Three silicone motor wires, each 1.8 mm thick, lie side by side at 1.9 mm pitch along the flat top of a quadcopter's arm, which is 11 mm wide, and need protection from propeller fragments and grass. Measured along the arm from the motor's axis, the motor's rim ends at 14 mm and a 3 mm thick frame plate begins at 71.5 mm; just before that plate the wires have to rise off the arm and pass over it. The arm can't spare any holes, and the part must come off when an arm is changed. 12,000 a year.

With no holes allowed, the cover is held by double-sided tape, so it needs flat feet on the arm. It is a channel moulded in polycarbonate, which resists a sharp blow better than a soft plastic of the same wall.

The three wires take 5.6 mm side by side. The channel is 6 mm wide at its roof, 6.6 mm at the arm and 2 mm high. That leaves feet about 2.1 mm wide on each side for the tape. With a 1.1 mm roof the cover stands 3.1 mm high, and its sloping shoulders shed grass.

It runs from 20 mm to about 71.2 mm from the motor's axis, 0.3 mm short of the plate. Over the last 9 mm it thickens into a collar 3.9 mm high with an open roof, where the wires climb out between two side walls. The channel is open below and at both ends, so a plain two-part mould forms it.

CAD program (CadQuery, mm):

```python
"""Wire cover. Lies on the arm; the wires rise through the open roof of its collar."""

import math
import cadquery as cq

DRAFT = 1
MOTOR_X = 89.5
ARM_ANGLE = 32
ARM_COS = math.cos(math.radians(ARM_ANGLE))
ARM_L = MOTOR_X / ARM_COS
ARM_W = 11
LOBE_L = 34
COVER_X, COVER_H, COVER_WALL, COVER_TOP_W, CHANNEL_W = (-20, LOBE_L + 0.3 - ARM_L), 3.1, 1.1, 8.4, 6
COLLAR_L, COVER_COLLAR_H, COVER_MOUTH = 9, 3.9, 9


def about_y(half):
    """The corners of the +X half, and their mirror images."""
    return [*half, *((-x, y) for x, y in half[::-1])]


def cover_channel():
    return (
        cq.Workplane("YZ", origin=(COVER_X[1], 0, 0))
        .polyline(about_y([(CHANNEL_W / 2 + 0.3, 0), (CHANNEL_W / 2, COVER_H - COVER_WALL)]))
        .close()
        .extrude(COVER_X[0] - COVER_X[1])
        .edges("|X and >Z")
        .fillet(0.5)
    )


outer, inner = COVER_X
cover = (
    cq.Workplane("YZ", origin=(inner, 0, 0))
    .polyline(about_y([(ARM_W / 2 - 0.1, 0), (ARM_W / 2 - 0.2, COVER_H - 1.3), (COVER_TOP_W / 2, COVER_H)]))
    .close()
    .extrude(outer - inner)
)
collar = (
    cq.Workplane("YZ", origin=(inner, 0, 0))
    .polyline(about_y([(ARM_W / 2 + 0.3, 0), (ARM_W / 2 + 0.2, COVER_COLLAR_H - 1.3), (COVER_TOP_W / 2 + 0.4, COVER_COLLAR_H)]))
    .close()
    .extrude(COLLAR_L)
)

mouth_l, mouth_w = 2 * COVER_MOUTH + 1, CHANNEL_W + 0.6
spread = 2 * COVER_COLLAR_H * math.tan(math.radians(DRAFT))
mouth = (
    cq.Workplane("XY", origin=(inner, 0, 0))
    .rect(mouth_l, mouth_w)
    .workplane(offset=COVER_COLLAR_H)
    .rect(mouth_l + spread, mouth_w + spread)
    .loft()
)

result = cover.union(collar).cut(cover_channel()).cut(mouth)
```
